Please design the piece that holds a heavy round press head on its sheet-metal deck. Nothing else carries the head: its underside hangs 8 mm clear of the deck.

Datum: the deck's top, below the head's axis, in line with the head's flat rear face. The axis is 118 mm up. The rear face begins 23 mm up and has two M8 threads, 32 mm apart and 34 mm up. Above them a sleeve of 67.4 mm radius, on the head's axis, slides in and out of that face; keep clear of it. The deck is 4 mm steel and can be drilled behind the face.

The head weighs about 28 kg, with its centre 70 mm ahead of the face. Allow for jolts of three times that, 820 N. The crimping force stays inside the head. Outdoor use, 400 a year.

The head hangs forward of its support, so this is a bracket in bending. I make it an L, 58 mm wide, milled from S355 and blackened. Milling both outer faces square sets the head's axis parallel to the deck.

The upright is 12 mm thick and 46 mm high. It covers the two M8 threads and ends 4.6 mm below the sliding sleeve.

The foot runs 48 mm back and is 8 mm thick. Two M8 bolts hold it, 40 mm apart and 28 mm behind the face, where their heads clear the upright. In a jolt the bracket tips about its front edge, and the bolts together hold 820 × 70/28 = 2.05 kN. Where the foot meets the upright that bends it with 2,050 × 16 = 32,800 N·mm over 619 mm³, or 53 MPa. All holes are 9 mm, so the head can be aligned before tightening.

CAD program (FreeCAD, mm):

```python
"""Saddle."""

import FreeCAD as App
import Part
from FreeCAD import Vector

DECK_H = 77
M8_FREE = 9
HEAD_Z = 195
SADDLE_W, SADDLE_L, SADDLE_H, SADDLE_WEB, SADDLE_FOOT = 58, 48, 46, 12, 8
SADDLE_PITCH, SADDLE_X, SADDLE_BOLT_Y, SADDLE_BOLT_X = 32, -84, 28, 20
SADDLE_HOLES = [(side * SADDLE_BOLT_X, SADDLE_BOLT_Y) for side in (-1, 1)]

profile = [(0, 0), (SADDLE_L, 0), (SADDLE_L, SADDLE_FOOT), (SADDLE_WEB, SADDLE_FOOT), (SADDLE_WEB, SADDLE_H), (0, SADDLE_H), (0, 0)]
outline = Part.makePolygon([Vector(-SADDLE_W / 2, y, z) for y, z in profile])
body = Part.Face(outline).extrude(Vector(SADDLE_W, 0, 0))

foot_holes = [Part.makeCylinder(M8_FREE / 2, SADDLE_FOOT, Vector(x, y, 0)) for x, y in SADDLE_HOLES]

web_holes = [
    Part.makeCylinder(
        M8_FREE / 2,
        SADDLE_WEB,
        Vector(side * SADDLE_PITCH / 2, 0, HEAD_Z + SADDLE_X - DECK_H),
        Vector(0, 1, 0),
    )
    for side in (-1, 1)
]

result = body.cut(foot_holes + web_holes)
Part.show(result)
```
